For the spring balancer of an industrial robot, 1,500 a year:

- The piston sits on the end of a 60 mm steel rod, whose end face can be tapped, and squeezes three nested coil springs against the far wall of a can.
- The rod runs through the springs, so they push the piston away from the rod's end.
- Springs, outside × inside diameter and greatest force: 306 × 254 mm, 19 kN; 234 × 194 mm, 11 kN; 174 × 142 mm, 8 kN. Their ends are ground flat and lie in one plane.
- The springs must stay centred, and must not touch each other.
- The can's bore is 322 mm. The rod has its own guide, so the piston needn't touch the bore.
- Stroke about 270 mm, from 15 to 38 kN in all, round the clock.

The piston is a round plate loaded in rings, so I make it thick in the middle and thin at the rim: 26 mm falling to 14. Just outside the hub, at 70 mm radius, the three spring forces bend it with about 37 MPa, which suits ductile iron. Sand casting gives the taper and the centring rings in one piece, and only the rod's seat and screw holes are machined.

Two cast rings, 12 mm high, stand in the gaps between the springs, and the hub centres the innermost. Each leaves 2 mm to its spring.

At 302 mm across, the plate backs the outer spring almost to its edge and stays 10 mm clear of the can, so it can't scrape.

The springs try to pull the piston off the rod, so the screws carry everything: 38 / 3 = 12.7 kN for each of three M12, well under their preload of about 65 kN. A 14 mm deep seat keeps the rod central and square.

The model, in CadQuery:

```python
"""Piston."""

import math
import cadquery as cq

LEAD_IN = 0.8
CAP_HEAD = {3: (5.5, 2.5), 4: (7, 3), 5: (8.5, 4), 6: (10, 5), 8: (13, 6), 10: (16, 8), 12: (18, 10), 16: (24, 14)}  # ISO 4762
CLEARANCE = {3: 3.4, 4: 4.5, 5: 5.5, 6: 6.6, 8: 9, 10: 11, 12: 13.5, 16: 17.5, 20: 22, 24: 26}
ROD_D = 60
PISTON_D = 302
PISTON_T = 26
BOLT_CIRCLE, BOLT_COUNT, BOLT_M, BOLT_GRIP = 34, 3, 12, 18  # the heads bear grip above the joint face
BOLT_FACE = -15
SPRINGS = {"Outer spring": (26, 306, 5, "right"), "Middle spring": (20, 234, 6.5, "left"), "Inner spring": (16, 174, 9.5, "right")}
SPRING_RIB, SPRING_PLAY = 12, 2  # cast rings of this height centre each spring at both its ends


def spring_ribs():
    """The (r, height) profile of a spring seat, from outside: a ring between each two springs, and the flank of the spigot in the last."""
    feet = [r for wire, outside, *_ in SPRINGS.values() for r in (outside / 2 + SPRING_PLAY, outside / 2 - wire - SPRING_PLAY)][1:]
    return [point for k, r in enumerate(feet) for point in (((r + 0.5, SPRING_RIB), (r, 0)) if k % 2 else ((r, 0), (r - 0.5, SPRING_RIB)))]


ROD_START = 6
PISTON_PROFILE = [(0, BOLT_FACE), (30, BOLT_FACE), (33, -PISTON_T), (70, -PISTON_T), (PISTON_D / 2 - 0.5, -14), (PISTON_D / 2, 0), *spring_ribs(),
                  (45, 20), (ROD_D / 2 + LEAD_IN, 20), (ROD_D / 2, 20 - LEAD_IN), (ROD_D / 2, ROD_START), (0, ROD_START)]

piston = (
    cq.Workplane("XZ")
    .polyline(PISTON_PROFILE)
    .close()
    .revolve(360, (0, 0, 0), (0, 1, 0))
    .edges("%CIRCLE")
    .filter(lambda edge: any(math.isclose(edge.radius(), r) for r, _ in spring_ribs()))
    .fillet(SPRING_PLAY)
)

# The clearance holes, counterbored from below for the heads
underside = cq.Workplane(cq.Plane(origin=(0, 0, BOLT_FACE), xDir=(1, 0, 0), normal=(0, 0, -1)))
result = (
    piston.copyWorkplane(underside)
    .polarArray(BOLT_CIRCLE / 2, 0, 360, BOLT_COUNT)
    .cboreHole(CLEARANCE[BOLT_M], math.ceil(CAP_HEAD[BOLT_M][0] + 1.5), ROD_START - BOLT_GRIP - BOLT_FACE)
)
```
